We need 1,200 a year of the piece that joins a quadcopter's 20 mm arm tube to its folding hinge. The datum is the fold axis on the tube's centreline.

The tube may come within 11.5 mm of the axis. It is bonded, and clocked by one M3 screw. The hinge fork leaves 23.2 mm between bush ends and has a flat floor 11.6 mm from the axis, on which the arm must stop open and, after 121°, folded. M5 screws enter along the axis from above and below.

A 7 mm lock pin reaches to 7.5 mm from the axis, 149° round from the open arm. It runs 8 mm above the tube's centreline, or as far below it on arms of the other hand. Its 7° flat lies 2.3 mm off centre at the tip. Two 3 mm wires and a 1.6 mm one cross the axis.

The rotor, 263 mm out, lifts 32 N and twists with 0.78 N·m; the axis leans 9° about the tube. Sideways the arm must ring below 45 Hz, yet stay stiff up and down.

The arm has to be soft one way and stiff the other, so the tuning is cut into this piece. Behind the knuckle only two necks remain, one above the other, each 5 mm wide and about 6 mm high. Lift stresses them to 20 MPa, the lean's sideways share adds 24 and motor torque 15. That is 59 MPa before the notch effect, which 7075-T6 carries well.

It is milled from a block. The knuckle is round, 11.5 mm in radius, with a heel that lies on the fork's floor when the arm is open. One notch has a 7° flank to match the pin; a plain second notch keeps the arm folded.

A window 10 mm high lets the wires cross the axis. The 6.5 mm left above and below takes the M5 threads. The tube sits 24.5 mm deep in a 20.2 mm bore, which leaves 0.1 mm all round for adhesive.

The model, in build123d:

```python
"""Socket."""

import math
from build123d import *

FOLD = 121
M3 = 3
TONGUE_L = 36
SOCKET_W, SOCKET_PLAY = 23, 0.1
FORK_FLOOR = SOCKET_W / 2 + SOCKET_PLAY
LOCK_ANGLE = FOLD - 90  # the lock pin stands square to the folded arm
PIVOT_M = 5
LOCK_D = 7
LOCK_TIP = 7.5
WEDGE_ANGLE, WEDGE_TIP = 7, 2.3  # the flat, and how far it lies from the pin's axis at the tip
SOCKET_OUT, WAIST_END, WAIST_R = 14, 20, 6.5  # the outer flank stands out at the heel and under the tube's screw
NOTCH_FROM, NOTCH_TO, NOTCH_R, NOTCH_CLEAR = 4, 18, 1.6, 0.3  # for the open arm; its second flank clears the pin
STOW_FROM, STOW_W = 4.6, 7.1  # a plain notch keeps the arm folded
NECK_S, NECK_W, NECK_R = 6.5, 5, 2.5
WINDOW_H, WINDOW_END, WINDOW_WALL = 10, NECK_S + NECK_R, 2.5  # the wires cross the fold axis here, between the necks
THROAT_D, THROAT_S, SOCKET_BORE, EDGE = 11, 5, 20.2, 0.4
TUBE_START = WINDOW_END + WINDOW_WALL
TUBE_SCREW_S = 31


def polar(radius, angle):
    return radius * math.cos(math.radians(angle)), radius * math.sin(math.radians(angle))


NOTCH_ANGLE = 180 - LOCK_ANGLE  # where the pin meets the open arm's knuckle


def socket_outline():
    """A round knuckle with a heel that lies on the fork's floor when the arm is open."""
    r, floor = SOCKET_W / 2, polar(FORK_FLOOR, NOTCH_ANGLE)
    heel = floor[0] + (SOCKET_OUT - floor[1]) * math.tan(math.radians(LOCK_ANGLE))
    with BuildSketch() as outline:
        with BuildLine():
            Polyline((0, -r), (TONGUE_L, -r), (TONGUE_L, SOCKET_OUT), (heel, SOCKET_OUT), floor, polar(r, NOTCH_ANGLE + 5))
            CenterArc((0, 0), r, NOTCH_ANGLE + 5, FOLD - 5)
        make_face()
        with Locations(((WINDOW_END + WAIST_END) / 2, r + WAIST_R)):
            SlotCenterToCenter(WAIST_END - WINDOW_END, 2 * WAIST_R, mode=Mode.SUBTRACT)
    return outline.sketch


def notch_outline():
    """One flank has the wedge's slope."""
    flank, clear = lambda s: WEDGE_TIP + (s - LOCK_TIP) * math.tan(math.radians(WEDGE_ANGLE)), -LOCK_D / 2 - NOTCH_CLEAR
    with BuildSketch() as outline:
        with Locations(Rot(0, 0, NOTCH_ANGLE)):
            Polygon((NOTCH_FROM, clear), (NOTCH_TO, clear), (NOTCH_TO, flank(NOTCH_TO)), (NOTCH_FROM, flank(NOTCH_FROM)), align=None)
        fillet(outline.vertices(), NOTCH_R)
    return outline.sketch


def stow_outline():
    """The folded arm's notch, which runs on into the inner side of the necks."""
    with BuildSketch() as outline:
        with Locations((-STOW_W / 2, -STOW_FROM)):
            RectangleRounded(STOW_W / 2 + NECK_S, NOTCH_TO - STOW_FROM, NOTCH_R, align=(Align.MIN, Align.MAX))
    return outline.sketch


with BuildPart() as socket:
    extrude(socket_outline(), amount=SOCKET_W / 2, both=True)
    chamfer(socket.edges().group_by(Axis.Z)[0] + socket.edges().group_by(Axis.Z)[-1], EDGE)
    with BuildSketch():
        add([notch_outline(), stow_outline()])
        with Locations((NECK_S, 0)), GridLocations(0, NECK_W + NOTCH_TO, 1, 2):
            SlotOverall(NOTCH_TO, 2 * NECK_R, rotation=90)
    extrude(amount=SOCKET_W, both=True, mode=Mode.SUBTRACT)
    with BuildSketch(Plane.XZ.offset(WINDOW_WALL - SOCKET_OUT)):
        with Locations((WINDOW_END - SOCKET_W, 0)):
            SlotOverall(2 * SOCKET_W, WINDOW_H)
    extrude(amount=2 * SOCKET_W, mode=Mode.SUBTRACT)
    with Locations(Location((TONGUE_L, 0, 0), (0, 90, 0))):
        CounterSinkHole(SOCKET_BORE / 2, SOCKET_BORE / 2 + EDGE, TONGUE_L - TUBE_START, 90)
        Hole(THROAT_D / 2, TONGUE_L - THROAT_S)
    Cylinder(PIVOT_M / 2, SOCKET_W, mode=Mode.SUBTRACT)
    with Locations(Location((TUBE_SCREW_S, SOCKET_OUT, 0), (-90, 0, 0))):
        Hole(M3 / 2, SOCKET_OUT)

result = socket.part
```
